- Locks the spindle of an indexing head against a 3 N m cut, without pushing it sideways, and frees it again.
- Datum: the spindle axis at the front upright's inner face. Sides are as seen looking towards the nose.
- Spindle: hardened, 11.98 mm, oiled (friction 0.1).
- Upright: two M4 screws come through it in 4.5 mm holes, 5.5 mm to each side and 11.8 mm below the axis, reaching 6 mm past the face. A bearing flange, 19 mm across and 1 mm thick, stands on the face.
- Clamp screw: vertical, from above, 7.5 mm behind the face and 11 mm to the right. Its 7.3 mm shoulder sits 5 mm above the axis, with 14 mm of M5 below. The hand gives 50 N at 28 mm; thread friction is 0.15.
- Room: 18 mm above and below the axis; 15 mm back from the face.
- 100 a year, among chips and neat oil.

A screw pressed on the shank would push it aside, so two jaws close round it.

- **Force:** 50 N x 28 mm = 1.4 N m, which gives about 1.4 kN at the screw. The 2.5 mm hinge web is 26.5 mm from the screw and 15.5 mm from the shank, so the shank sees 2.4 kN.
- **Grip:** an 8 mm wide relief at top and bottom makes the jaws bear about 40° off the vertical, for 1.3 times the grip. 2 x 0.1 x 2.4 kN x 6 mm x 1.3 = 3.7 N m, less what bends the web. The margin is thin: to be tested.
- **Travel:** the bore is 12.02 mm, only 0.04 mm over the shank, so little lever movement is lost.
- **Pad:** only the lower jaw has one. It stands 1.5 mm proud, so the upper jaw moves free of the upright. Its 20 mm inside diameter clears the bearing flange. As the pad fixes the lower jaw, the M4 screws are tightened last, with the collar clamped on the spindle: the play in their holes lets the jaw settle on the shank, so that it does not push it aside later.

Pre-hardened 42CrMo4 suits the flexing web and the M5 thread. The collar is turned, then milled, and slit last.

The model, in CadQuery:

```python
"""Split collar.

The origin is on the spindle axis at the collar's mid-thickness, 7.5 mm behind the upright's face.
Z points to the nose, Y up and X to the left.
"""

from math import cos, radians, sin, sqrt
import cadquery as cq

EDGE = 0.3  # edge break
M5_CLEAR = 5.5
PITCH = {3: 0.5, 4: 0.7, 5: 0.8, 6: 1, 13: 0.75}
ANCHOR_TAP = (4, 7.5, 10)
UPRIGHT_T = 18
TOP_L = 60
SPAN = TOP_L - UPRIGHT_T
SHANK_D = 12
CLAMP_X, CLAMP_Y = 34.5, -11  # the screw's place in the head, along the spindle and across it; the latter is X here
COLLAR_D, COLLAR_T, SLIT = 33.5, 12, 1
COLLAR_BORE = SHANK_D + 0.02  # sprung open; a sixth of a turn of the lever locks it
MOUTH = 0.2
VEE_W, VEE_L = 8, 15  # relieves the bore, so that each jaw wedges the shank as a vee does
PAD_D, PAD_BORE, PAD_DROP = 32, 20, 6  # the lower jaw's pad on the front upright
PAD_Z = SPAN - CLAMP_X
ANCHOR_R, ANCHOR_ANGLE = 13, 25  # the pad's two screws
ANCHORS = [(side * ANCHOR_R * sin(radians(ANCHOR_ANGLE)), -ANCHOR_R * cos(radians(ANCHOR_ANGLE))) for side in (-1, 1)]
HINGE_T, HINGE_HOLE = 2.5, 5  # the web that flexes, behind the hole that ends the slit
HINGE_X = COLLAR_D / 2 - HINGE_T - HINGE_HOLE / 2
SEAT_H = 5  # the screw's seat in the collar, over the axis
STEM_HOLE = 7.5
CLAMP_THREAD = 5


def tapped(d, depth, drilled):
    """A blind thread and its tap drill, down from z = 0."""
    core = d - PITCH[d]
    return cq.Workplane().circle(d / 2).extrude(-depth).moveTo(0, 0).circle(core / 2).extrude(-drilled)


collar = (
    cq.Workplane()
    .circle(COLLAR_D / 2)
    .extrude(COLLAR_T / 2, both=True)
    .edges("%CIRCLE")
    .chamfer(EDGE)
    .faces(">Z")
    .workplane()
    .hole(COLLAR_BORE)
    .edges("%CIRCLE")
    .edges(cq.selectors.RadiusNthSelector(0))
    .chamfer(MOUTH)
)
collar = collar.cut(cq.Workplane().slot2D(VEE_L, VEE_W, 90).extrude(COLLAR_T, both=True))

# pad
pad_x = sqrt((PAD_D / 2) ** 2 - PAD_DROP**2)
pad_bore_x = sqrt((PAD_BORE / 2) ** 2 - PAD_DROP**2)
pad = (
    cq.Workplane()
    .moveTo(-pad_x, -PAD_DROP)
    .threePointArc((0, -PAD_D / 2), (pad_x, -PAD_DROP))
    .lineTo(pad_bore_x, -PAD_DROP)
    .threePointArc((0, -PAD_BORE / 2), (-pad_bore_x, -PAD_DROP))
    .close()
    .extrude(PAD_Z)
)
collar = collar.union(pad)
for x, y in ANCHORS:
    collar = collar.cut(tapped(*ANCHOR_TAP).translate((x, y, PAD_Z)))

hinge = cq.Workplane().center(HINGE_X, 0).circle(HINGE_HOLE / 2).extrude(COLLAR_T, both=True)
slit = cq.Workplane().box(COLLAR_D, SLIT, COLLAR_T, centered=(False, True, True)).translate((HINGE_X - COLLAR_D, 0, 0))
collar = collar.cut(hinge).cut(slit)

# free in the upper jaw, tapped in the lower
screw = (
    cq.Workplane("ZX", origin=(CLAMP_Y, SEAT_H, 0))
    .circle(CLAMP_THREAD / 2)
    .extrude(-COLLAR_D)
    .moveTo(0, 0)
    .circle(M5_CLEAR / 2)
    .extrude(-SEAT_H)
    .moveTo(0, 0)
    .circle(STEM_HOLE / 2)
    .extrude(COLLAR_D)
)
collar = collar.cut(screw)

result = collar
```
